- Function: joins the sweeping blades to the core of a robot vacuum's brush roller.
- Core: ABS tube, 20 mm across and 154 long. Datum: its axis and middle.
- Blades: two rubber vanes and two bristle strips, alternating every 90 degrees and glued in. Each has a foot 1.94 thick, from radius 12.03 to about 16, and runs 74.8 to each side of the middle.
- The blades form a V: from the middle, each half winds at 55 degrees per 75 mm.
- Blade tips turn at radius 20.2, in a chamber of radius 21.5.
- 1,300 rpm; 0.2 N m at peak.
- Hair, grit and damp; washed by the owner.
- 300,000 needed yearly.

The blades need twisted grooves that grip them, on a core that can't turn inside. I mould a TPE sleeve straight onto the ABS core. It bonds there without a press fit or key, and is soft enough to be stripped from the mould past the twisted ribs.

The tube is 2 mm thick, to radius 12. On it stand four pairs of ribs up to radius 16. Each pair leaves a groove 2.0 wide and 4 deep for a 1.94 foot, with room for glue. The ribs are 1.2 thick at the top and 2.3 where they leave the tube, so they support a blade where it bends. If one blade takes the whole peak, its tip sees 0.2 / 0.0202 = 10 N.

The ribs wind 55 degrees from the middle toward both ends, as the blades do, and stop at 75 mm, which leaves the blades 0.2 at each end. A plain collar, 24.8 across and 2 long, finishes each end of the core.

The part in CadQuery (millimetres):

```python
"""Roller sleeve."""

import cadquery as cq

ROLLER_HALF = 77
CORE_D = 20
SLEEVE_R = 12
TWIST = 55

# closed outline of one rib, and its twin across the x axis
rib = [(11, 1), (16, 1), (16, 2.2), (11, 3.6), (11, 1)]
twin = [(x, -y) for x, y in reversed(rib)]

section = (
    cq.Sketch()
    .circle(SLEEVE_R)
    .parray(0, 0, 360, 4)
    .polygon(rib)
    .polygon(twin)
    .reset()
    .clean()
)

# A section wound from the middle of the roller toward both ends, as a V.
arm = cq.Workplane("XY").placeSketch(section).twistExtrude(ROLLER_HALF - 2, TWIST)
sleeve = arm.union(arm.mirror("XY"))

collar = (
    cq.Workplane("XY")
    .workplane(offset=ROLLER_HALF - 2)
    .circle(SLEEVE_R + 0.4)
    .extrude(2)
)
core = cq.Workplane("XY").circle(CORE_D / 2).extrude(ROLLER_HALF, both=True)

result = sleeve.union(collar).union(collar.mirror("XY")).cut(core)
```
